One vertical shaft takes the torque of a worm reducer and hands it to four pinions, which drive a lapping machine's plates and gears. Heights are from the top of the bed.

- Ball bearing 6209 (45 x 85 x 19) in the bed, from 0 down to -19 mm. The shaft goes in from above, with this bearing on it.
- Three pinions with 45 mm bores, stacked from -51 to -220 mm and put on from below.
- One pinion with a 42 mm bore above the bearing, from 0 to 127 mm, held by a washer and an M10 screw.
- Reducer with a hollow output of 42 mm, from -272 to -414 mm. Its top spigot reaches -250 mm. For a change it sinks 100 mm and then moves sideways under the shaft, which stays.
- Torque up to 530 N·m at 60 rpm.
- Greased gears, no slurry.
- 60 a year.

Pinions arrive from both ends, so the thickest part has to be in between. A 54 mm collar stands under the bearing: from above, the bearing seats on it, and from below the three pinions are clamped against it by a nut on an M45 thread. Below the thread the shaft is 42 mm, so they pass over that end.

Its length comes from the reducer. Sunk by 100 mm, that reaches up to -350 mm; the shaft ends at -347 mm and stays in place. This leaves 75 mm inside the hollow output, enough for a key 70 mm long. At 530 N·m the key carries 25 kN, or about 130 MPa on the 58 x 3.3 mm of flank that bears in the reducer. The shaft itself, counted as 37 mm round to allow for the keyseat, sees about 53 MPa of torsion there.

I turn it from C45, mill the five keyseats and grind the seats. The top end stops 1 mm inside its pinion, so that washer and screw clamp the pinion and not the shaft.

CAD program (OpenSCAD, mm):

```openscad
// Countershaft. z = 0 is its lower end, 347 mm below the top of the bed.
// Names that end in _Z are heights above the floor on which the machine stands.

$fn = 96;
eps = 0.01;

SEAT = 0.01;
SLIP = 0.02;
EDGE = 0.5;     // chamfers on turned edges
LEAD_IN = 1.5;  // chamfer on the lower end, where the reducer slides on
UNDERCUT_W = 2.5;  // DIN 509, at ground shoulders
UNDERCUT_DEPTH = 0.3;
PITCH = 1.5;  // M10 and M45x1.5
KEY_42 = [12, 5];  // DIN 6885: width, depth in the shaft
KEY_45 = [14, 5.5];
LOCK_NUT_H = 10;  // DIN 981
TAB_SLOT = [6, 3];  // in the shaft: width, depth
COUNTER_BEARING = [45, 85, 19];  // 6209
GEAR_W = 30;
BED_Z = 500;
BED_T = 25;
BED_TOP_Z = BED_Z + BED_T;
UPPER_TRAIN_Z = 305;
SUN_TRAIN_Z = 365;
PLATE_TRAIN_Z = 434;
PLATE_TRAIN_W = 40;
RING_TRAIN_Z = 615;
PLATE_TRAIN_TOP_Z = PLATE_TRAIN_Z + PLATE_TRAIN_W;
RING_LIFT = [-20, 5];
COUNTER_TOP_Z = RING_TRAIN_Z + GEAR_W + RING_LIFT[1] + 2;
COUNTER_Z = 178;
COUNTER_END = 42;
COUNTER_D = 45;
COUNTER_COLLAR = 54;
COUNTER_KEYS = [  // shaft, length, height, key
    [COUNTER_END, 70, COUNTER_Z + 39, KEY_42],
    [COUNTER_END, 70, COUNTER_TOP_Z - 50, KEY_42],
    [COUNTER_D, 45, UPPER_TRAIN_Z + 30, KEY_45],
    [COUNTER_D, 45, SUN_TRAIN_Z + 25, KEY_45],
    [COUNTER_D, 45, PLATE_TRAIN_Z + 14, KEY_45]
];
END_THREAD = 22;
THREAD_RELIEF = 42.8;  // DIN 76
UNDERCUT_D = COUNTER_D - 2 * UNDERCUT_DEPTH;

seat = COUNTER_BEARING[0] + SEAT;
shoulder = BED_TOP_Z - COUNTER_BEARING[2];
top = COUNTER_TOP_Z - 1;

// One end of a step; dir points along the axis into the step.
function corner(r, z, chamfer, dir) =
    chamfer == 0 ? [[r, z]]
    : dir > 0 ? [[r - chamfer, z], [r, z + chamfer]]
    : [[r, z - chamfer], [r - chamfer, z]];

// A turned body that rises from start in steps of
// [diameter, up to, lower chamfer, upper chamfer].
module stepped(start, steps) {
    side = [
        for (i = [0 : len(steps) - 1])
            let (s = steps[i], low = i == 0 ? start : steps[i - 1][1])
                for (p = concat(corner(s[0] / 2, low, s[2], 1),
                                corner(s[0] / 2, s[1], s[3], -1))) p
    ];
    rotate_extrude()
        polygon(concat([[0, start]], side, [[0, steps[len(steps) - 1][1]]]));
}

// A slot along the shaft, cut from x = start to x = end.
module slot(length, width, start, end, z) {
    translate([start, 0, z])
        rotate([0, 90, 0])
            linear_extrude(end - start)
                hull()
                    for (s = [-1, 1])
                        translate([s * (length - width) / 2, 0])
                            circle(d = width);
}

module keyseat(d, length, z, key) {
    slot(length, key[0], d / 2 - key[1], d / 2 + 1, z);
}

// The slot for a tab washer that lies under face.
module tab_slot(size, face) {
    run = LOCK_NUT_H + 7;
    slot(run + TAB_SLOT[0], TAB_SLOT[0], size / 2 - TAB_SLOT[1], size / 2 + 3, face - run / 2);
}

// A blind thread from face down to end, with the core hole drilled two and a half pitches further.
module tapped(size, face, end) {
    core = size - PITCH;
    floor_z = end - 2.5 * PITCH;
    rotate_extrude()
        polygon([
            [0, floor_z - 0.3 * core],
            [core / 2, floor_z],
            [core / 2, end],
            [size / 2, end],
            [size / 2, face + eps],
            [0, face + eps]
        ]);
}

translate([0, 0, -COUNTER_Z])
    difference() {
        stepped(COUNTER_Z, [
            [COUNTER_END - SLIP, UPPER_TRAIN_Z - 13, LEAD_IN, 0],
            // the thread for a lock nut; its relief lies inside what the nut holds
            [COUNTER_D, UPPER_TRAIN_Z, 0.75 * PITCH, EDGE],
            [THREAD_RELIEF, UPPER_TRAIN_Z + 2 * PITCH, 0, 0],
            // a ground seat that ends in an undercut
            [COUNTER_D - SLIP, PLATE_TRAIN_TOP_Z - UNDERCUT_W, EDGE, 0],
            [UNDERCUT_D, PLATE_TRAIN_TOP_Z, 0, 0],
            [COUNTER_COLLAR, shoulder, EDGE, EDGE],
            [UNDERCUT_D, shoulder + UNDERCUT_W, 0, 0],
            [seat, BED_TOP_Z - 1, 0, EDGE],
            [COUNTER_END - SLIP, top, 0, EDGE]
        ]);
        for (k = COUNTER_KEYS)
            keyseat(k[0], k[1], k[2], k[3]);
        tab_slot(COUNTER_D, UPPER_TRAIN_Z);
        tapped(10, top, top - END_THREAD);
    }
```
